Glass floats in plastic shells stand on edge in a lander's tube cage, each between two upright posts. Design the mount that joins a float to a post. There are two to a float and 24 a year, and one pattern should serve both sides. Dimensions are from the float's centre.

- Post: 6061 aluminium tube of 40 mm diameter, its axis 324.8 mm to the side. The two posts' axes stand 7.5 mm to either side of the mounts' middle plane. The joint is permanent.
- Float: a round body of 226 mm radius that must not be touched. Its flange has M8 bolts 256 mm to the side, 60 mm above and below centre.
- Load: the float weighs 22 kg and may be snatched at 2 g in any direction.
- Sea water for five years.

Two bolts and one weld line lie almost in a plane, so a flat plate does the job. It is laser cut from 6 mm 6061, which welds to the post.

The straight outer edge is 190 mm long and stops 305.3 mm from the float's centre, where one face just meets the tube; the weld fills the small gap at the other. Since the posts are offset to opposite sides, the same plate turned half round fits the second post.

The inner edge is an arc of 232 mm radius, which clears the body by 6 mm. Two 9 mm holes take the flange bolts.

The hardest pull is square to the plate: 22 × 9.81 × 2/2 = 216 N, 49 mm from the weld. On 190 × 6² / 6 = 1,140 mm³ that is 9 MPa. The free corners are rounded to 5 mm for hands and paint.

CAD program (CadQuery, mm):

```python
"""Float plate. About the float's centre; the straight edge is welded to a post.

Drawn lying flat: y points up in the cage, and the thickness runs from z = 0.
"""

from math import cos, radians, sqrt
import cadquery as cq

TUBE_D = 40
RING_R = 750
TOP_HOOP_R = 360
PLATE_T, PLATE_CORNER = 6, 5
M8_HOLE = 9
LARGE_HAT = (222, 148, 236, 16, 12, 4)
LARGE_BOLT = (256, 60)
FLOAT_X = -RING_R * cos(radians(30)) / 2
FLOAT_Y = -(RING_R / 2 + TOP_HOOP_R) / 2
FLOAT_PLATE_H, SHELL_GAP = 190, 6
POST_OFFSET = RING_R / 2 + FLOAT_Y  # the upright and the inner post stand this far to either side of a float's plates

edge = -FLOAT_X - sqrt((TUBE_D / 2) ** 2 - (POST_OFFSET - PLATE_T / 2) ** 2)
shell_r = LARGE_HAT[0] + LARGE_HAT[5] + SHELL_GAP
half_h = FLOAT_PLATE_H / 2
tip_x = sqrt(shell_r**2 - half_h**2)

plate = (
    cq.Workplane("XY")
    .moveTo(tip_x, -half_h)
    .lineTo(edge, -half_h)
    .lineTo(edge, half_h)
    .lineTo(tip_x, half_h)
    .threePointArc((shell_r, 0), (tip_x, -half_h))
    .close()
    .extrude(PLATE_T)
    .edges("|Z")
    .edges("<X")
    .fillet(PLATE_CORNER)
    .faces(">Z")
    .workplane(origin=(0, 0, 0))
    .pushPoints([(LARGE_BOLT[0], side * LARGE_BOLT[1]) for side in (1, -1)])
    .hole(M8_HOLE)
)

result = plate
```
